The stator core of this eight-pole servo motor is built in two parts: a star of twelve wound teeth, and a ring of sheets that closes the magnetic path round it. You design one sheet of the ring.

It matches the star sheet for sheet: 0.35 mm thick, 150 in a 52.5 mm stack, so 225,000 a year. From the motor's axis, the teeth stand every 30°, are 4 mm wide and end at 23.6 mm. The backs of the coils are flat and lie at 22.98. Plastic flanges on the coil ends, 3.8 wide and reaching 23.55, must pass through lengthwise when the finished ring is slid on warm.

Outside, an aluminium housing with a bore of 52 JS6 is shrunk over the ring. It must still grip at 75 K above room temperature and take a torque of 4.4 N m from the whole stack.

At this number the sheet is stamped, inside and outside in one stroke, so the two stay concentric. M270-35A keeps iron loss low, and a phosphate coat insulates each sheet from the next.

The inside has twelve flats at 23 mm, just behind the coils. Each has a notch for a tooth, 4.04 wide with its floor at 23.58. The tooth's end is thus 0.02 mm tight, which closes the magnetic joint, while its flanks have 0.02 of play to guide it. The coil's end flange passes through the same notch while the ring is warm; cold, its sharp corners would just touch the notch's 0.25 mm radii.

The fluxes of neighbouring teeth are a third of a cycle apart, so the ring between them carries up to 1 / √3 of a tooth's peak. To be no denser than the teeth it would need 4 / √3 = 2.31 mm. Its narrowest place, at the corner between two flats, has about 2.26. The flux there is 2% denser than in the teeth, but only over a short stretch, which does little harm.

The outside is 52.1 ±0.02, on average 0.1 mm tight in the housing. Warming takes 52 × 11.4e-6 × 75 = 0.04 mm of that, so about half is left.

The loose end sets the band. At ±0.04, a ring of 52.06 in a bore of 52.0095 would keep only 0.0505 - 0.0445 = 0.006 mm when hot, and the roughness of stamped edges and bore can flatten by about 0.01. At ±0.02 at least 0.026 is left, or 0.016 after flattening. That presses with about 1.7 N/mm², and at a friction of 0.15 the stack holds 0.15 × 1.7 × π × 52 × 52.5 × 26 / 1000 = 57 N m, against 4.4.

CAD program (CadQuery, mm):

```python
"""Yoke lamination."""

import math
import cadquery as cq

STATOR_D = 52
TEETH = 12
TOOTH_ANGLES = [285 - 360 / TEETH * k for k in range(TEETH)]
SHEET = 0.35
SHRINK_FIT = 0.1  # the outside is held to ±0.02, so that its loose end still grips in a hot motor
TOOTH_W = 4
YOKE_FLAT = 23
TOOTH_END = 23.6
TOOTH_PRESS, TOOTH_PLAY = 0.02, 0.02  # the yoke is tight on each tooth's end, and its notch guides the flanks


def from_axis(edge):
    return math.hypot(edge.Center().x, edge.Center().y)


# The yoke's inside: a flat behind each coil, with a notch for the tooth's end.
w, floor = TOOTH_W / 2 + TOOTH_PLAY, TOOTH_END - TOOTH_PRESS
corner = YOKE_FLAT / math.cos(math.pi / TEETH)
notch_l = 2  # reaches inward past the flat

notches = (
    cq.Workplane("XY")
    .polarArray(floor - notch_l / 2, TOOTH_ANGLES[0], 360, TEETH)
    .rect(notch_l, 2 * w)
    .extrude(SHEET)
)
inside = cq.Workplane("XY").polygon(TEETH, 2 * corner).extrude(SHEET).union(notches)
inside = inside.edges("|Z").filter(lambda e: from_axis(e) < corner - 0.1).fillet(0.25)
inside = inside.edges("|Z").filter(lambda e: from_axis(e) > corner - 0.1).fillet(0.5)

lamination = cq.Workplane("XY").circle((STATOR_D + SHRINK_FIT) / 2).extrude(SHEET).cut(inside)

result = lamination
```
